A servo motor's 32-tooth AT3 pulley, which has flanges on both sides, drives this wheel by a 16 mm wide belt; the wheel must turn 2.25 times slower, at 1,333 rpm, and pass 8.6 N m at peak to its shaft. The datum is the ring on the shaft that the wheel is clamped against: from there a 14 mm shaft reaches out 27.5 mm, with a 5 x 5 x 20 key centred at 13.5 and standing 2 mm out of the shaft, and an M5 screw with an 18 mm washer holds the wheel at 28; the belt's middle is at 23. A fixed plate with a 27 mm hole surrounds the first 9.5 mm, and the chamber beyond it leaves 72 mm in diameter for wheel and belt together. It runs dry in a clean-room machine, 400 a year.

32 × 2.25 gives 72 teeth and a tip diameter of 68.4 mm. With the belt's 0.8 mm back that makes 70 mm, 1 mm clear of the chamber all round. Flanges would not fit there, and the small pulley's flanges already guide the belt.

The toothed rim is 18 mm wide, 1 mm more than the belt on each side. A 25 mm hub passes through the plate's 27 mm hole and puts the rim 14 mm from the clamping ring. A dish 44 mm wide and 4 mm deep lets the washer down to 28 mm.

The wheel is turned from 6061-T6, then hobbed on the finished bore so that the teeth run true, and the keyway is broached. 8.6 N m on a 7 mm radius is 1.2 kN; on 15 mm of straight key, 2 mm high, that is 41 MPa in the hub. Hard anodising protects the teeth from wear, since belt dust is unwelcome here. The bore and the keyway are masked for it: a 30 µm layer grows by half its thickness on each side and would narrow the bore by 0.03 mm, where the shaft has only 0.01 mm of play.

CAD program (CadQuery, mm):

```python
"""Reduction pulley, about z. The clamping ring's face lies at z = -32.5, and the brief's distances run from there toward -z."""

import math
import cadquery as cq

LEAD_IN = 0.5


def both(size, middle=0):
    return middle - size, middle + size


AT3 = dict(pitch=3, offset=0.2, depth=1.0, foot=1.65)
FLANK = 25
WHEEL_TEETH = 72
BELT_W = 30
SHORT_BELT_W = 16
BELT_PLAY = 1
FLANGE_T = 1.5
TEETH_Y = BELT_W / 2 + BELT_PLAY
PULLEY_Y = TEETH_Y + FLANGE_T


def tip_radius(teeth, belt):
    return teeth * belt["pitch"] / (2 * math.pi) - belt["offset"]


B6002 = (15, 32, 9)
POCKET_Y = 20.5
WHEEL_BORE = 14
KEY_W = 5
KEY_WAY = 2.3
BEARING_OUT = POCKET_Y + B6002[2]
SHAFT_SPACER = (15.05, 20, POCKET_Y - PULLEY_Y)
WHEEL_FROM, WHEEL_FACE = -BEARING_OUT - SHAFT_SPACER[2], -60.5
WHEEL_HUB_D, WHEEL_DISH_D = 25, 44
SHORT_BELT_Y = -55.5
SHORT_TEETH_Y = both(SHORT_BELT_W / 2 + BELT_PLAY, SHORT_BELT_Y)


def add_teeth(teeth, belt, start, end):
    """A toothed rim from start to end, with a groove on x."""
    tip = tip_radius(teeth, belt)
    root, mouth = tip - belt["depth"], belt["foot"] / 2 + 2 * belt["depth"] * math.tan(math.radians(FLANK))
    groove = [
        (root, -belt["foot"] / 2),
        (tip + belt["depth"], -mouth),
        (tip + belt["depth"], mouth),
        (root, belt["foot"] / 2),
        (root, -belt["foot"] / 2),
    ]
    rim = cq.Sketch().circle(tip).parray(0, 0, 360, teeth).polygon(groove, mode="s")
    return cq.Workplane("XY", origin=(0, 0, start)).placeSketch(rim).extrude(end - start)


def keyway(bore, start, end):
    return cq.Workplane("XY", origin=(0, 0, start)).box(
        bore / 2 + KEY_WAY, KEY_W, end - start, centered=(False, True, False)
    )


outer, inner = SHORT_TEETH_Y
hub = cq.Workplane("XY", origin=(0, 0, inner)).circle(WHEEL_HUB_D / 2).extrude(WHEEL_FROM - inner)
dish = cq.Workplane("XY", origin=(0, 0, outer)).circle(WHEEL_DISH_D / 2).extrude(WHEEL_FACE - outer)

result = (
    add_teeth(WHEEL_TEETH, AT3, outer, inner)
    .union(hub)
    .cut(dish)
    .faces(">Z")
    .workplane(origin=(0, 0, WHEEL_FROM))
    .cskHole(WHEEL_BORE, WHEEL_BORE + 2 * LEAD_IN, 90)
    .cut(keyway(WHEEL_BORE, WHEEL_FACE, WHEEL_FROM))
)
```
